At the tail of a robot's upper arm, a drive rod pulls and pushes on a pin held in two iron lugs. From the rod's middle, the right lug runs from 52 to 90 with a 60 mm bore, and the left from 54 to 90 with a 48 mm bore; between them sit the rod's spherical roller bearing, 50 × 90 × 28, centred, and a loose sleeve that fills the gap from bearing to left lug. The pin can enter only from the right, is clamped by an M45 × 1.5 shaft nut 10 wide on the left lug's outer face, and must come out again for a bearing change. Its load reaches 45 kN at full reach, in a machine built 300 times a year for 12 million cycles.

Since everything enters from the right, the diameters fall toward the left: 60 in the right lug, 50 in the bearing, 48 in the left lug, then the M45 thread. Each seat passes freely through the one before. The left lug's seat turns tight for the last 32 mm, the bearing's for the last 26 and the right lug's for the last 40. If that last seat ran on past its lug to the shoulder, it would be tight for 76, so the stretch from 14 to 50 mm right of the rod's middle is turned down to 58, with a 0.5 mm chamfer on the seat's edge. Both lug seats are 0.03 tight, to keep the pin from fretting.

The shoulder at the bearing's right face lets the nut clamp lug, sleeve and inner ring in one stack. The bearing seat stops 2 mm short of the ring's left face, so the sleeve bears on the ring and not on the pin.

The worst section is at the left end of the bearing seat, at the foot of the step from 50 to 48, 41 mm from the left lug: 22.5 kN × 41 mm on 48 diameter is 85 MPa. That asks for 42CrMo4 with a 1 mm ground fillet, here as well as at the shoulder: a sharp corner would at least double the stress. The step is only 1 mm high, so the 45° chamfer that leads the bearing on takes up all of it and meets the 48 in the fillet, which ends 1 mm short of the sleeve. An M16 thread in the right end takes the puller.

The model, in CadQuery:

```python
"""Tail pin; z runs to the left from the rod's middle."""

import math
import cadquery as cq

TIGHT = 0.02
FIRM = 0.03
SKIM = 2  # spot-faced into a casting
POINT = 118
PITCH = 2
TAIL_IN = 52
TAIL_OUT = 92
BEARING = (50, 90, 28)
NUT_PITCH = 1.5
TAIL_SEATS = (48, 60)
TAIL_NUT = (45, 65, 10)
EDGE = 0.5


def revolved(profile):
    """Points (diameter, z) turned about the z axis."""
    return (
        cq.Workplane("XZ")
        .polyline([(d / 2, z) for d, z in profile])
        .close()
        .revolve(360, (0, 0, 0), (0, 1, 0))
    )


def fillet_shoulder(body, d, z, r):
    return (
        body.edges("%CIRCLE")
        .filter(lambda e: math.dist((2 * e.radius(), e.Center().z), (d, z)) < 0.001)
        .fillet(r)
    )


TAIL_HALF = BEARING[2] / 2
TAIL_NUT_Y = TAIL_OUT - SKIM

right_seat = TAIL_SEATS[1] + FIRM
relieved = TAIL_SEATS[1] - 2
bearing_seat = BEARING[0] + TIGHT
left_seat = TAIL_SEATS[0] + FIRM
thread = TAIL_NUT[0]
shoulder = TAIL_NUT_Y - 4
end = TAIL_NUT_Y + 13

# The right lug's seat ends just past its lug, and the pin is relieved from there to the shoulder.
# The two outlines meet in a chamfer that runs from the bearing's seat right down to the left lug's
pin = revolved([
    (0, -TAIL_OUT),
    (right_seat - 2 * EDGE, -TAIL_OUT),
    (right_seat, -TAIL_OUT + EDGE),
    (right_seat, 2 - TAIL_IN - EDGE),
    (right_seat - 2 * EDGE, 2 - TAIL_IN),
    (relieved, 2 - TAIL_IN),
    (relieved, -TAIL_HALF - EDGE),
    (relieved - 2 * EDGE, -TAIL_HALF),
    (bearing_seat, -TAIL_HALF),
    (bearing_seat, TAIL_HALF - 2 - EDGE),
    (left_seat, TAIL_HALF - 2 + EDGE),
    (left_seat, shoulder - EDGE),
    (left_seat - 2 * EDGE, shoulder),
    (thread, shoulder),
    (thread, end - EDGE),
    (thread - 2 * EDGE, end),
    (0, end),
])

# Relief groove of the threaded end
root = thread - 1.6 * NUT_PITCH
relief = shoulder + 3.15
pin = pin.cut(revolved([(root, shoulder), (root + 12, shoulder), (root + 12, relief), (root, relief)]))

pin = fillet_shoulder(pin, bearing_seat, -TAIL_HALF, 1)
pin = fillet_shoulder(pin, left_seat, TAIL_HALF - 1.5, 1)

# In a shaft's end, for the ram that draws it in or out.
tap = 16
depth = 28
core = tap - PITCH
drilled = depth + 3 * PITCH
tip = drilled + core / 2 / math.tan(math.radians(POINT / 2))
puller_hole = revolved([
    (0, -TAIL_OUT - 6),
    (tap, -TAIL_OUT - 6),
    (tap, -TAIL_OUT + depth),
    (core, -TAIL_OUT + depth),
    (core, -TAIL_OUT + drilled),
    (0, -TAIL_OUT + tip),
])

result = pin.cut(puller_hole)
```
